Fifteen of these are needed a year, as the body of a hand-held bench robot segment with an open passage at least 32 mm round, inside a 70 mm tube. Measured from its flat back face and the passage axis, it carries six 4 mm hinge pins, 60° apart and tangential, 22 mm from the axis and 11.6 mm from the back; each may be pulled away from the back with 25 N. Six 4 × 2 mm disc magnets, at the same angles, face outward with their centres 4.4 mm from the back and their outer faces 26.2 mm from the axis, open to touch and no more than 0.5 mm proud. In two of every three, the back meets that of an identical piece, aligned by two 3 × 8 mm dowels that enter each piece by half, 50 mm apart on a line through the axis, 30° from the nearest hinges. Magnets, dowels and paired backs are glued. Use is dry, up to 40 °C.

The 25 N pull decides the material. It bends slender hinge jaws, and printing the ring back face down, the way that needs no support, puts that bending across the layers. PLA is the common filament that holds most in that direction, and 40 °C is within its range.

A hexagonal band, 52 mm across flats with an 8 mm wall, gives every magnet and hinge a straight side and leaves a 36 mm passage. Its 8.8 mm width keeps about 2.2 mm of plastic above and below each magnet pocket.

The hinge eyes are 12 mm long, with 4.3 mm bores and 45° roofs that print without drooping. A 1.2 mm slot replaces what would be a 0.46 mm skin over the roof. Pockets 1.8 mm deep leave the magnets 0.2 mm proud. The dowel holes are 3.4 mm across, since they print slightly small, and 4.4 mm deep, so that the pins never hold the back faces apart.

The part in FreeCAD (millimetres):

```python
"""Ring."""

import math
import FreeCAD as App
import Part
from FreeCAD import Vector

SIDES = 6
ACROSS_FLATS = 52
WALL = 8
RING_WIDTH = 8.8
CORNER_RADIUS = 0.8
BORE_CORNER_RADIUS = 1.5
BED_CHAMFER = 0.3  # two of them make the seam where the backs of two rings meet
OUTER_FLAT = ACROSS_FLATS / 2
INNER_FLAT = OUTER_FLAT - WALL
MID_WALL = OUTER_FLAT - WALL / 2
CLIP_LENGTH = 12
CLIP_WIDTH = 7
CLIP_AXIS_HEIGHT = 2.8  # above the ring's face
CLIP_BORE = 4.3  # runs on a stock 4 mm pin, which slides in from the end
CLIP_SLOT = 1.2
CLIP_END_RADIUS = 0.3
TEARDROP_ANGLE = 45  # from upright
LEAD_IN = 0.3  # at the mouth of each pocket and dowel hole
MAGNET_THICKNESS = 2
MAGNET_PROUD = 0.2
POCKET_D = 4.3  # leaves a bond line of 0.15
POCKET_DEPTH = MAGNET_THICKNESS - MAGNET_PROUD  # the magnet seats on a flat floor
POCKET_ROOF = 2.2  # above the axis: a short bridge caps the teardrop, and its corners let out air and spare glue
POCKET_HEIGHT = RING_WIDTH / 2
DOWEL_SPACING = 50
DOWEL_HOLE_D = 3.4  # prints 0.1 to 0.2 small, which leaves a bond line of 0.1 to 0.15
DOWEL_HOLE_DEPTH = 4.4
X_AXIS, Z_AXIS = Vector(1, 0, 0), Vector(0, 0, 1)
SIDE_TURNS = [App.Placement(Vector(), App.Rotation(Z_AXIS, k * 360 / SIDES)) for k in range(SIDES)]
CLIPS = [
    turn * App.Placement(Vector(0, MID_WALL, RING_WIDTH + CLIP_AXIS_HEIGHT), App.Rotation(Z_AXIS, 90))
    for turn in SIDE_TURNS
]
POCKETS = [
    turn * App.Placement(Vector(0, OUTER_FLAT, POCKET_HEIGHT), App.Rotation(X_AXIS, -90) * App.Rotation(Z_AXIS, 180))
    for turn in SIDE_TURNS
]
DOWEL_SPOTS = [Vector(-DOWEL_SPACING / 2, 0, 0), Vector(DOWEL_SPACING / 2, 0, 0)]


def teardrop(d):
    """The section of a hole that prints lying: round, with two flanks that meet toward +y."""
    r, lean = d / 2, math.radians(TEARDROP_ANGLE)
    x, y = r * math.cos(lean), r * math.sin(lean)
    left, right = Vector(-x, y, 0), Vector(x, y, 0)
    arc = Part.Arc(left, Vector(0, -r, 0), right).toShape()
    flanks = Part.makePolygon([right, Vector(0, r / math.sin(lean), 0), left])
    return Part.Face(Part.Wire([arc] + flanks.Edges))


def hinge_clip():
    """One clip about its own axis, which runs along y; its root reaches into the ring."""
    r, end = CLIP_WIDTH / 2, CLIP_LENGTH / 2
    left, right = Vector(-r, 0, -end), Vector(r, 0, -end)
    dome = Part.Arc(right, Vector(0, r, -end), left).toShape()
    root = Part.makePolygon([left, Vector(-r, -r, -end), Vector(r, -r, -end), right])
    along = Vector(0, 0, CLIP_LENGTH)
    clip = Part.Face(Part.Wire([dome] + root.Edges)).extrude(along)
    bore = teardrop(CLIP_BORE).translated(Vector(0, 0, -end)).extrude(along)
    slot = Part.makeBox(CLIP_SLOT, CLIP_WIDTH, CLIP_LENGTH, Vector(-CLIP_SLOT / 2, 0, -end))
    clip = clip.cut(bore).cut(slot)
    # Round ends lead the hinge pin into the bore
    end_edges = [e for e in clip.Edges if abs(abs(e.CenterOfMass.z) - end) < 1e-5]
    clip = clip.makeFillet(CLIP_END_RADIUS, end_edges)
    return clip.rotated(Vector(), X_AXIS, 90)


def magnet_pocket():
    """A flat-floored pocket down from z = 0, with its roof toward +y and a round lead-in."""
    pocket = teardrop(POCKET_D).extrude(Vector(0, 0, -POCKET_DEPTH))
    above_roof = Part.makeBox(POCKET_D, POCKET_D, POCKET_DEPTH, Vector(-POCKET_D / 2, POCKET_ROOF, -POCKET_DEPTH))
    lead_in = Part.makeCone(POCKET_D / 2, POCKET_D / 2 + LEAD_IN, LEAD_IN, Vector(0, 0, -LEAD_IN))
    return pocket.cut(above_roof).fuse(lead_in).removeSplitter()


def dowel_hole():
    """A flat-ended hole up from z = 0, with its lead-in."""
    hole = Part.makeCylinder(DOWEL_HOLE_D / 2, DOWEL_HOLE_DEPTH)
    lead_in = Part.makeCone(DOWEL_HOLE_D / 2 + LEAD_IN, DOWEL_HOLE_D / 2, LEAD_IN)
    return hole.fuse(lead_in).removeSplitter()


def rounded_prism(flat, corner_radius):
    """A prism as high as the ring, with its flats at the given distance from the axis."""
    r = flat / math.cos(math.pi / SIDES)
    angles = [2 * math.pi * k / SIDES for k in range(SIDES)]
    points = [Vector(r * math.cos(a), r * math.sin(a), 0) for a in angles]
    prism = Part.Face(Part.makePolygon(points + points[:1])).extrude(Vector(0, 0, RING_WIDTH))
    corners = [e for e in prism.Edges if abs(e.CenterOfMass.z - RING_WIDTH / 2) < 1e-5]
    return prism.makeFillet(corner_radius, corners)


clip, pocket, hole = hinge_clip(), magnet_pocket(), dowel_hole()

# Hexagonal band
band = rounded_prism(OUTER_FLAT, CORNER_RADIUS)
bore = rounded_prism(INNER_FLAT, BORE_CORNER_RADIUS)
ring = band.cut(bore)
ring = ring.makeChamfer(BED_CHAMFER, [e for e in ring.Edges if abs(e.CenterOfMass.z) < 1e-5])

# Hinge clips
ring = ring.multiFuse([clip.transformed(place.toMatrix()) for place in CLIPS]).removeSplitter()

# Magnet pockets
for place in POCKETS:
    ring = ring.cut(pocket.transformed(place.toMatrix()))

# Dowel holes in two opposite corners of the plain face
for spot in DOWEL_SPOTS:
    ring = ring.cut(hole.translated(spot))

result = ring
Part.show(result)
```
